The pan carriers of a balance scale rest loose on knife edges, in bearings 3 mm deep. If someone lifts a carrier, something under the beam must catch before the edges come out. There are four such places on a scale, so 8,000 pieces a year.

Distances are from the outer face of the carrier's ear:

- The ear is 6 mm thick with a through thread, M2.5.
- The beam's end block lies above the thread's axis, from 2.3 to 14.3 mm out. Its flat underside is 2.75 mm above the axis and 24.5 mm below the knife edge, about which the block rocks 4.4° each way. In normal use nothing may touch it.
- The carrier's body ends 18 mm out, higher up.
- It is fitted last, from outside, with a screwdriver.
- Catching load: 15 N upward, spread along the block.
- Indoors, dry.

A shouldered screw does this in one piece: a thread for the ear, and a plain body that passes under the block. At 8,000 a year it is cold headed from C10C steel, slotted, its thread rolled, and blackened.

The body is 3.5 mm thick, which leaves 1 mm under the block, and 0.9 mm at full swing. The carrier can thus rise only a third of the bearings' depth. The body is 19 mm long, so it passes the whole block and its 5 mm head lies outside the carrier, where a driver reaches the slot.

The thread is rolled up from a 2.2 mm blank, and the 0.7 mm next to the shoulder stays plain. The thread's root behind it, about 1.95 mm thick, is the weakest section: 15 N at the block's middle, 9.3 mm from where the ear's thread takes hold, gives 140 N mm / 0.73 mm³ = 192 MPa, which the cold-worked steel carries. The shoulder is meant to seat on the ear's face and steady the screw, but in the ear as it stands it can't: the plain 2.2 mm neck is thicker than the bore of an M2.5 thread, 2.01 to 2.14 mm, and jams with the shoulder about 0.7 mm off the face. Before the screw is made, the ear's designer must have the thread bored out to 2.6 mm for the first 1 mm from the outer face; the screw's thread still finds 4 mm of iron behind that.

The model, in FreeCAD:

```python
"""Keeper screw."""

import math

import FreeCAD as App
import Part
from FreeCAD import Vector

KEEPER_M = 2.5
KEEPER_D, KEEPER_L, KEEPER_HEAD, KEEPER_SLOT = 3.5, 19, (5, 2), (0.6, 0.9)
KEEPER_THREAD, KEEPER_NECK = 5, (2.2, 0.7)  # the neck needs the mouth of the ear's thread bored out, 2.6 mm wide and 1 mm deep


def keeper_outline(thread):
    """Half section of the keeper screw, from its tip to its top; z = 0 is the shoulder that it seats on."""
    (head_d, head_h), (neck, neck_l) = KEEPER_HEAD, KEEPER_NECK
    top, round_r = KEEPER_L + head_h, 0.8 * head_h
    side = Part.makePolygon([
        Vector(0, 0, -KEEPER_THREAD),
        Vector(thread / 2, 0, -KEEPER_THREAD),
        Vector(thread / 2, 0, -neck_l),
        Vector(neck / 2, 0, -neck_l),
        Vector(neck / 2, 0, 0),
        Vector(KEEPER_D / 2, 0, 0),
        Vector(KEEPER_D / 2, 0, KEEPER_L),
        Vector(head_d / 2, 0, KEEPER_L),
        Vector(head_d / 2, 0, top - round_r),
    ])
    bend = round_r * (1 - math.sqrt(0.5))
    rounding = Part.Arc(
        Vector(head_d / 2, 0, top - round_r),
        Vector(head_d / 2 - bend, 0, top - bend),
        Vector(head_d / 2 - round_r, 0, top),
    ).toShape()
    closing = Part.makePolygon([
        Vector(head_d / 2 - round_r, 0, top),
        Vector(0, 0, top),
        Vector(0, 0, -KEEPER_THREAD),
    ])
    return Part.Face(Part.Wire(side.Edges + [rounding] + closing.Edges))


keeper = keeper_outline(KEEPER_M).revolve(Vector(0, 0, 0), Vector(0, 0, 1), 360)
slot = Part.makeBox(
    KEEPER_HEAD[0], KEEPER_SLOT[0], 2 * KEEPER_SLOT[1],
    Vector(-KEEPER_HEAD[0] / 2, -KEEPER_SLOT[0] / 2, KEEPER_L + KEEPER_HEAD[1] - KEEPER_SLOT[1]),
)

result = keeper.cut(slot)
Part.show(result)
```
